Pull-out wooden shelves in a wine cooler need a runner on the right wall. Measure from the cabinet's front face, the shelf's underside and the shelf's right edge.

- Shelf 12 thick, its rear end 422 back when shut. Full: 120 N. It must travel at least 225, stop at both ends, stay within 2° of level when drawn, and lift out without tools.
- A 6 mm dowel stands 3.5 below the shelf, 21 in from its edge, 299 back when shut.
- A rib on the wall, 30 deep, lies 3 below the shelf and carries the weight. Its edge is rounded 10, so the dowel clears it.
- The wall is 13.8 outside the shelf's edge at 62 back and leans inward 1.1° toward the rear.
- Two 4.2 mm screws hold in the wall, 10.5 up, at 62 and 180 back.
- Drawn out, the shelf presses down 88 N at the front and up about 28 N at its rear end, 168 back.
- Low friction without grease, 5 to 18 °C, damp. 100,000 a year.

Acetal slides on wood without grease and doesn't mind damp. Moulding puts runner, stops and screw seats into one part.

A 2.5 mm web stands 0.8 mm beside the shelf. From it a lip, 3 thick and 13 wide, runs from 24 to 380 back and lies on the rib, so the screws don't carry the weight. Above the shelf a keeper from 140 to 215 holds the rear end down when the shelf is out. The second screw, at 180, is right behind it.

Two catches, 26 wide, reach into the path of the dowel, which the 13 mm lip misses. They leave the dowel 254 mm of travel. The keeper is 16 above the lip, so the shelf can rise 4 mm and its 3.5 mm dowel passes over the catch.

Two screw seats and a rear spacer reach out to the leaning wall and end at its angle, so the web stands straight. The lips taper 0.55° to leave the mould.

CAD program (OpenSCAD, mm):

```openscad
/*
Right guide, built as the left one and mirrored at the end.

x = 0 is the cabinet's front face, with the rear toward -x in the result; y = 0 is the shelf's underside, with y up;
z = 0 is the web's face, 0.8 outside the shelf's edge, with z toward the shelf.
*/

$fn = 96;

OPEN_W = 534;
DRAFT = 1.1;  // degrees that the wall leans inward toward the rear
SLOPE = tan(DRAFT);
SHELF_W = 504;
SLAT_T = 12;
GUIDE_X = SHELF_W / 2 + 0.8;
GUIDE_Y = [24, 380];
GUIDE_T = 3;
GUIDE_LIP = 13;
TRAVEL = 254;
GUIDE_SCREWS = [62, 180];
GUIDE_UP = 10.5;
GUIDE_SPACER = 320;
KEEPER_Y = [140, 215];
LIFT = 4;  // under its keepers a shelf can rise by LIFT
CATCH_L = 18;
CATCH_W = 26;
DOWEL_D = 6;
DOWEL_Y = GUIDE_Y[0] + CATCH_L + DOWEL_D / 2 + TRAVEL;

WEB_T = 2.5;
eps = 0.001;

module turned(profile) {
    rotate_extrude() polygon(profile);
}

// Places a screw's seat or the rear spacer on the liner's wall, seen from the left guide.
module on_wall(y) {
    translate([y, GUIDE_UP, GUIDE_X - OPEN_W / 2 + y * SLOPE])
        rotate([0, -DRAFT, 0])
            children();
}

// A convex plate from z = 0 down, narrowing by 15 degrees.
module plate(outline) {
    hull() {
        translate([0, 0, -eps])
            linear_extrude(eps) polygon(outline);
        translate([0, 0, -WEB_T])
            linear_extrude(eps) offset(delta = -WEB_T * tan(15)) polygon(outline);
    }
}

// A strip from z = 0 up, narrowing by 0.55 degrees.
module strip(a, b, low, width) {
    size = [b - a, GUIDE_T];
    inset = width * tan(0.55);
    translate([(a + b) / 2, low + GUIDE_T / 2, 0])
        linear_extrude(width, scale = [1 - 2 * inset / size[0], 1 - 2 * inset / size[1]])
            square(size, center = true);
}

module left_guide() {  // the shelf slides on its lip and along its web; lifted at the front, its dowel clears the catch
    start = GUIDE_Y[0];
    end = GUIDE_Y[1];
    t = GUIDE_T;
    top = SLAT_T + LIFT + GUIDE_T;
    strips = [
        [start, end, -t, GUIDE_LIP],
        [KEEPER_Y[0], KEEPER_Y[1], top - t, GUIDE_LIP],
        for (y = [start, DOWEL_Y + DOWEL_D / 2]) [y, y + CATCH_L, -t, CATCH_W]
    ];

    difference() {
        union() {
            // the web, and its low nose at the front
            plate([[48 - (4 + t) * 6 / 15, -t], [end, -t], [end, top], [54, top]]);
            plate([[start, -t], [60, -t], [60, 4], [start, 4]]);

            // bosses toward the wall, ending inside the web
            difference() {
                union() {
                    for (y = GUIDE_SCREWS)
                        on_wall(y) turned([[0, 0], [6.2, 0], [6.8, 17], [0, 17]]);
                    on_wall(GUIDE_SPACER) turned([[0, 0], [2, 0], [2.6, 17], [0, 17]]);
                }
                translate([0, -50, -WEB_T / 2]) cube([500, 100, 50]);
            }
        }

        // screw holes
        for (y = GUIDE_SCREWS)
            on_wall(y)
                turned([[0, -eps], [2.25, -eps], [2.25, 0], [2.35, 2.5], [4.2, 2.5], [4.7, 17], [0, 17]]);
    }

    // lip, keeper and catches
    for (s = strips)
        strip(s[0], s[1], s[2], s[3]);
}

mirror([1, 0, 0]) left_guide();
```
